A cable tray runs along the side of the machine on folded steel brackets, and sooner or later somebody will step on it. Design a stiffener for the bracket.

The bracket is 6 mm steel, 70 mm wide. Its leg lies against the machine and hangs down 60 mm. Its shelf reaches out 150 mm. Take the back of the leg and the top of the shelf as zero. The fold has an inside radius of 6 mm. Two M8 socket screws hold the leg, 40 mm below the shelf's top and 20 mm to each side of the middle. Their heads are 13 mm across, and a key must reach them.

Load: 1 kN at the tray's outer edge, 180 mm out, all on one bracket. 180 a year.

Without help the shelf fails. At the leg it would see 1000 x 174 = 174 N m on a 70 x 6 mm section, or 414 MPa, where S235 yields at 235. A web under the shelf adds depth where the moment is, so I use a single triangular plate in the middle.

It is laser-cut from 6 mm S235, the bracket's own thickness. It reaches down to the leg's lower edge and tapers to 8 mm at 145 mm out. It is 54 mm deep beside the leg, and 46 mm where it meets the leg's face. There it takes the moment alone at 174,000 / 2116 = 82 MPa.

It is welded to the leg and the shelf, with a fillet of 3 mm throat along each side. At the leg the two throats add up to the plate's own 6 mm over the same 46 mm, so the weld also sees 82 MPa.

The inner corner is cut off at 8 mm, so the plate sits on the two flat faces and clears the bend's radius. At 6 mm thick in the middle, it leaves more than 10 mm to each screw head, and 6 mm beside the weld, so a key still gets in.

The model, in CadQuery:

```python
"""Tray gusset."""

import cadquery as cq

TRAY_BRACKET = 6

t = TRAY_BRACKET
result = (
    cq.Workplane("XZ")
    .polyline([(t, -60), (t, -t - 8), (t + 8, -t), (145, -t), (145, -t - 8), (t + 10, -60)])
    .close()
    .extrude(t / 2, both=True)
)
```
